The picking forearm rests on this part, which keeps it off a banjo's vibrating head. Heights are from the head's face and radii from the pot's axis. Two 12 mm spacers on the rim end at 150 mm radius, 28 and 52 mm below the head, each with an M5 bolt through it.

Between them and the head stands a metal ring of 146.9 mm radius, 1 mm proud of the head; the part must touch neither ring nor head. To one side, a lug reaches beyond the spacers between 31 and 39 mm down, starting 14.8 mm from the bolts' centreline. The forearm leans with 150 N, sometimes right on the inner edge, and it slides about in bare skin or sleeves. The whole instrument has to be light. Make 40 a year.

One bent sheet does the job: a leaf for the arm and a leg for the bolts. The leaf is about 167 mm long, and its inner edge lies at 91.5 mm radius. Its underside is 5 mm above the head and 4 mm above the ring.

Load on the inner edge acts 60.5 mm from the leg. At the upper bolt hole 22 mm of width is left, so 4 mm sheet sees 9,075/59.3 = 153 MPa. 5052-H32 aluminium yields near 190; 3 mm would see 272. It weighs about 87 g, a third of the same shape in stainless.

The leg starts 34 mm wide and tapers to pass the lug with about 1.5 mm to spare. The inside bend radius equals the thickness, and the leaf is cut straight beside the bend to free it.

The sheet is laser cut, braked, milled and polished. The top edge is rounded 1.5 mm for the arm, along the leaf's arcs, tips and shoulders and on over both outer side edges of the bend; the round runs out in the leg's taper, above the bolts. With the arcs and tips alone rounded, the two straight shoulders, about 15 mm each, and the sides of the bend would be square where bare skin slides over them. Sixteen 6 mm holes, countersunk so that they don't catch sleeves, save about 5 g.

CAD program (FreeCAD, mm):

```python
"""Armrest."""

from math import asin, cos, sin
import FreeCAD as App
import Part
from FreeCAD import Vector

HOOP_BACK = -11
BOLT_HOLE = 5.5
ARM_MID = 120.5
ARM_HALF = 29
ARM_ARC = 146
ARM_TIP = 5
ARM_EDGE = 1.5
ARM_T = 4  # thickness and inside radius of the bend
ARM_HOLE, ARM_SINK, ARM_ROW_L, ARM_ROW_HALF, ARM_ROW_STEPS = 6, 7.5, 131, 16.5, 8
LEG_W, LEG_R = 34, 150
ARM_Z = 5
LEG_FOOT = 8
LEG_BOLT_ZS = (-28, -52)

ARM_TOP = ARM_Z + ARM_T
EPS = 0.01


def armrest_leaf():
    front = Part.makeCylinder(ARM_ARC, ARM_T, Vector(0, ARM_MID - ARM_HALF + ARM_ARC, ARM_Z))
    back = Part.makeCylinder(ARM_ARC, ARM_T, Vector(0, ARM_MID + ARM_HALF - ARM_ARC, ARM_Z))
    # straight shoulders free the bend; they are cut first, so that they are rounded too
    behind = Part.makeBox(2 * ARM_ARC, ARM_HALF, 2 * ARM_HALF, Vector(-ARM_ARC, LEG_R - ARM_T, -ARM_HALF))
    leaf = back.common(front).cut(behind)
    leaf = leaf.makeFillet(ARM_TIP, [e for e in leaf.Edges if e.BoundBox.ZLength > ARM_T / 2])
    return leaf.makeFillet(ARM_EDGE, [e for e in leaf.Edges if e.CenterOfMass.z > ARM_TOP - EPS])


def armrest_leg():
    end = LEG_BOLT_ZS[1] - LEG_FOOT
    # the bend's rounded edges run on down the leg until its taper cuts them off
    strip = Part.makeBox(LEG_W, 2 * ARM_T, -2 * end, Vector(-LEG_W / 2, LEG_R - ARM_T, ARM_Z + 2 * end))
    strip = strip.makeFillet(
        ARM_EDGE,
        [e for e in strip.Edges if e.BoundBox.ZLength > 1 and e.CenterOfMass.y > LEG_R + ARM_T - EPS],
    )
    outline = [
        (LEG_W / 2, ARM_Z - ARM_T),
        (-LEG_W / 2, ARM_Z - ARM_T),
        (-LEG_W / 2, HOOP_BACK),
        (-LEG_FOOT, end),
        (LEG_FOOT, end),
        (LEG_W / 2, HOOP_BACK),
    ]
    points = [Vector(x, LEG_R, z) for x, z in outline]
    leg = Part.Face(Part.makePolygon(points + points[:1])).extrude(Vector(0, ARM_T, 0))
    leg = leg.makeFillet(
        LEG_FOOT,
        [e for e in leg.Edges if e.BoundBox.YLength > ARM_T / 2 and e.CenterOfMass.z < end + EPS],
    )
    for z in LEG_BOLT_ZS:
        leg = leg.cut(Part.makeCylinder(BOLT_HOLE / 2, ARM_T, Vector(0, LEG_R, z), Vector(0, 1, 0)))
    return leg.common(strip)


def armrest_holes():
    """Two arcs of evenly spaced holes, which meet at the tips."""
    r = ((ARM_ROW_L / 2) ** 2 + ARM_ROW_HALF**2) / (2 * ARM_ROW_HALF)
    turns = [asin(ARM_ROW_L / 2 / r) * (2 * i / ARM_ROW_STEPS - 1) for i in range(ARM_ROW_STEPS)]
    return [(side * r * sin(t), ARM_MID + side * (r * cos(t) - r + ARM_ROW_HALF)) for side in (1, -1) for t in turns]


# the bend starts inside the leaf, past the shoulders' round
root = Part.makeBox(LEG_W, ARM_T, ARM_T, Vector(-LEG_W / 2, LEG_R - 2 * ARM_T, ARM_Z))
bend = Part.makePlane(LEG_W, ARM_T, Vector(-LEG_W / 2, LEG_R, ARM_Z - ARM_T))
bend = bend.revolve(Vector(0, LEG_R - ARM_T, ARM_Z - ARM_T), Vector(1, 0, 0), 90)
bend = bend.fuse(root).removeSplitter()
bend = bend.makeFillet(  # the round follows these edges over the bend
    ARM_EDGE,
    [e for e in bend.Edges if abs(e.CenterOfMass.x) > LEG_W / 2 - EPS and e.CenterOfMass.z > ARM_TOP - EPS],
)

rest = armrest_leaf().fuse(bend).fuse(armrest_leg()).removeSplitter()

holes = []
for x, y in armrest_holes():
    holes.append(Part.makeCylinder(ARM_HOLE / 2, ARM_T, Vector(x, y, ARM_Z)))
    holes.append(Part.makeCone(0, ARM_SINK / 2, ARM_SINK / 2, Vector(x, y, ARM_TOP - ARM_SINK / 2)))

result = rest.cut(holes).removeSplitter()
Part.show(result)
```
